This is the moving member of a vacuum shut-off valve. The datum is the valve's seat, and the sealing face is drawn lying on it; heights run up the stem.

- Seat: flat, 20 mm bore, in a 36 mm chamber. The seal is an O-ring 20x3.5 that must stay in place when the valve opens.
- Lift: 8 mm at 100 mm/s.
- A bellows, 31 mm outside and 19 mm inside, with 0.13 mm stainless plies, is edge welded on at height 6.
- A closing spring, 13 mm inside, stands at height 6 and pushes 36 to 56 N.
- Guide: 8 mm bore, from height 40.7 to 48.7.
- Solenoid rod: its end at height 52, M5 thread 11 mm deep; it pulls up to 140 N.
- While the rod is screwed on, a 2.5 mm pin at height 38.4 must keep torque off the bellows.
- Vacuum below, air round the stem.
- 150 a year.

The bellows weld decides the material: 304 joins well to stainless plies. Head, stem and thread are turned from one piece on the tailstock, so they share an axis.

A ply of 0.13 mm can't be welded to a solid head, which would draw the heat away. A square groove behind the rim leaves a lip 0.5 mm thick, which melts together with the ply.

The O-ring sits in a dovetail 2.7 mm deep. Its mouth is 3.1 mm wide, less than the 3.5 mm cord, which holds the ring in when the valve opens. A round pocket lets the cutter in and vents the groove.

A step of 12.4 mm centres the spring. The stem is 7.8 mm, with 0.2 mm of play in the guide for a solenoid that isn't quite in line. A cross slot, 2.5 mm wide and 3.3 mm long, takes the holding pin. A round hole 38.4 mm from the sealing face would miss the pin by 0.3 mm: the O-ring stands 0.8 mm proud, the spring alone squeezes it by only 0.15 x 3.5 = 0.5 mm, and the head stays that much off the seat. A hole at 38.1 mm would suit only a ring with just that squeeze, which varies with the rubber. The slot takes the pin anywhere from 37.6 to 38.4 mm, so from a ring not squeezed at all to a head right down on the seat, and its width still stops the stem from turning. The smallest section, 3.8 mm at the thread's relief, sees 140/11.3 = 12 MPa.

The model, in CadQuery:

```python
"""Poppet."""

import math
import cadquery as cq

CENTRE_D, CENTRE_ANGLE = 1.8, 60  # for the lathe's tailstock
DOVETAIL_ANGLE = 60
VALVE_HIGH = 22
SEAT_Z = -14
POPPET_D, POPPET_T, STEM_D, STEM_PLAY, STEM_THREAD, STEM_END, STEM_RELIEF = 31, 6, 8, 0.2, 5, 9, 2  # the play takes up the run-out of the solenoid's thread
SEAT_RING, SEAT_CORD = 20, 3.5  # FKM of 50 Shore A: the spring squeezes it 15%, and with the pump's pull 22%
SEAT_DEPTH, SEAT_FLOOR, SEAT_ENTRY = 2.7, 6.2, 6.4  # dovetail
SEAT_GROOVE = ((SEAT_RING + SEAT_CORD) / 2, SEAT_FLOOR, SEAT_DEPTH, SEAT_ENTRY)
WELD_LIP, WELD_RELIEF = 0.5, 1.5  # a thin rim at each end of the bellows, with a square groove behind it
BONNET_H = 24
BREATHER_D = 2.5
BREATHER_Z = 2.4
LIFT_ROD_Z = -8
STEM_TOP = VALVE_HIGH + BONNET_H + LIFT_ROD_Z
STEM_HOLD_Z = VALVE_HIGH + BREATHER_Z - SEAT_Z  # the pin above the poppet's face, when that is right down on the seat
SEAT_PROUD = SEAT_CORD - SEAT_DEPTH  # the most that the O-ring holds the face off the seat
SPRING_PILOT = (12.4, 3)


def turned(profile):
    """Revolves an outline of (radius, height) about an axis."""
    return cq.Workplane("XZ").polyline(profile).close().revolve(360, (0, 0), (0, 1))


def face_groove(inner, outer, depth, z):
    return cq.Workplane("XY", origin=(0, 0, z)).circle(outer / 2).circle(inner / 2).extrude(-depth)


def dovetail_mouth(floor, depth):
    return floor - 2 * depth / math.tan(math.radians(DOVETAIL_ANGLE))


def dovetail(r, floor, depth, entry):
    """A ring groove that keeps its O-ring; a pocket on one side lets the cutter in and vents the groove."""
    mouth = dovetail_mouth(floor, depth)
    groove = turned([(r - mouth / 2, 0), (r + mouth / 2, 0), (r + floor / 2, depth), (r - floor / 2, depth)])
    pocket = cq.Workplane("XY").center(0, -r).circle(entry / 2).extrude(depth)
    return groove.union(pocket)


def centre_hole(z):
    return turned([(0, z), (CENTRE_D / 2, z), (0, z - CENTRE_D / 2 / math.tan(math.radians(CENTRE_ANGLE / 2)))])


r, stem, top, (pilot, step) = POPPET_D / 2, (STEM_D - STEM_PLAY) / 2, STEM_TOP - SEAT_Z, SPRING_PILOT
crest, root = STEM_THREAD / 2, STEM_THREAD / 2 - 0.6

# a step centres the spring; M5 into the solenoid's rod
poppet = turned([
    (0, 0), (r, 0), (r, POPPET_T), (pilot / 2, POPPET_T), (pilot / 2, POPPET_T + step), (stem, POPPET_T + step), (stem, top - 1), (stem - 0.3, top),
    (root, top), (root, top + STEM_RELIEF), (crest, top + STEM_RELIEF), (crest, top + STEM_END - 0.6), (root, top + STEM_END), (0, top + STEM_END),
])
poppet = poppet.cut(face_groove(POPPET_D - 2 * WELD_RELIEF, POPPET_D, WELD_RELIEF, POPPET_T - WELD_LIP))
poppet = poppet.cut(dovetail(*SEAT_GROOVE))

# a pin through this cross slot keeps torque off the bellows while the solenoid's rod is screwed on, wherever the O-ring holds the head
pin_slot = cq.Workplane("YZ", origin=(-stem, 0, STEM_HOLD_Z - SEAT_PROUD / 2)).slot2D(BREATHER_D + SEAT_PROUD, BREATHER_D, 90).extrude(STEM_D)
poppet = poppet.cut(pin_slot)
poppet = poppet.cut(centre_hole(top + STEM_END))

result = poppet
```
